Seven power devices in a server supply give off 47 W between them; this part passes it to the air, which flows along x. Keep it below about 100 °C in air that has warmed to 55 °C.

Datum: z 0 is the circuit board's top, y 0 the plane that the devices' insulating pads lie on, x from the case's rear. Sizes in mm.
- Devices on the +y side, M3 screws at z 18.4: x 88.5, 105.5, 122.5, 139.5, 157.5, 174.5 (16 wide, 5 thick) and 194.5 (22 wide, 3.5 thick). Their tops reach z 24.5. In that order they give off 3, 3, 3, 3, 8, 11 and 16 W.
- Board: four 2 mm knurled solder pins at y −2, x 97, 131, 166 and 183.3. They enter this part by 5, and their collars hold it 1.5 off the board.
- Room: x 79 to 206, y down to −14, z up to 29.6.

It is live. We build 50,000 supplies a year.

The section is the same all along the air's path, so it is extruded in aluminium 6063-T6 and sawn to 124 mm; only the holes are machined.

A 4 mm spine carries the devices. It holds eight turns of M3, and leaves 1 mm of metal on each side of a 2 mm pin. Eight fins, 9.5 mm deep and 1 mm thick, reach to y −13.5. Their faces add up to 8 × 2 × 9.5 × 124 = 18,850 mm². At an estimated 1.3 W/K the sink averages 47 / 1.3 = 36 K above the air, about 91 °C, to be tested. It isn't evenly warm: the last three devices give off 35 of the 47 W, and the heat has to spread along a section of only 190 mm², at 200 W/(m·K). Reckoned as a bar that sheds heat evenly along its length, the sink runs about 46 K above the air at the last device, x 194.5. That is about 101 °C, just over the limit, so the board's layout must change: the 8 and 11 W devices trade places with the two at x 122.5 and 139.5. All four are 16 mm wide, so this part stays as it is. By the same reckoning the last device then runs about 41 K above the air, at about 96 °C. That margin is small, so the test must measure there.

The fins stand 3.64 mm apart, with gaps of 2.6 mm. That spacing puts the screw line midway between two fins, so the tapped holes can run right through the spine and the screw tips end in a gap, where the tap shaves 0.2 mm off the fins beside it. The pins enter from below, between neighbouring devices. At the top a 7.5 mm eave reaches out over the devices.

CAD program (FreeCAD, mm):

```python
"""Heat sink. An extruded comb with an eave over the devices; it is live. z = 0 is the board's top, y = 0 the face that carries them."""

import FreeCAD as App
import Part
from FreeCAD import Vector

M3 = 3
SINK_X = (80, 204)
SINK_Z = 1.5
SINK_H = 26.5
SPINE, FIN, FIN_T, FINS, EAVE = 4, 9.5, 1, 8, 7.5
FIN_PITCH = (SINK_H - FIN_T) / (FINS - 1)
SINK_SCREW_Z = SINK_Z + SINK_H / 2 + FIN_PITCH  # between two fins
SWITCH_X, DIODE_X, BOOST_X, RECTIFIER_X = (88.5, 105.5, 122.5, 139.5), 157.5, 174.5, 194.5
DEVICE_X = (*SWITCH_X, DIODE_X, BOOST_X, RECTIFIER_X)
PIN_X = (97, 131, 166, 183.3)
PIN_D = 2
PIN_IN = 5

length = SINK_X[1] - SINK_X[0]

spine = Part.makeBox(length, SPINE, SINK_H, Vector(SINK_X[0], -SPINE, SINK_Z))
eave = Part.makeBox(length, EAVE, FIN_T, Vector(SINK_X[0], 0, SINK_Z + SINK_H - FIN_T))
fins = [
    Part.makeBox(length, FIN, FIN_T, Vector(SINK_X[0], -SPINE - FIN, SINK_Z + i * FIN_PITCH))
    for i in range(FINS)
]
comb = spine.multiFuse([eave, *fins]).removeSplitter()
long_edges = [e for e in comb.Edges if abs(e.Curve.Direction.x) > 0.99]
comb = comb.makeFillet(0.4, long_edges)

screw_holes = [
    Part.makeCylinder(M3 / 2, SPINE + 1, Vector(x, 0, SINK_SCREW_Z), Vector(0, -1, 0))
    for x in DEVICE_X
]
pin_holes = [
    Part.makeCylinder(PIN_D / 2, PIN_IN + 1, Vector(x, -SPINE / 2, SINK_Z))
    for x in PIN_X
]

result = comb.cut(screw_holes + pin_holes)
Part.show(result)
```
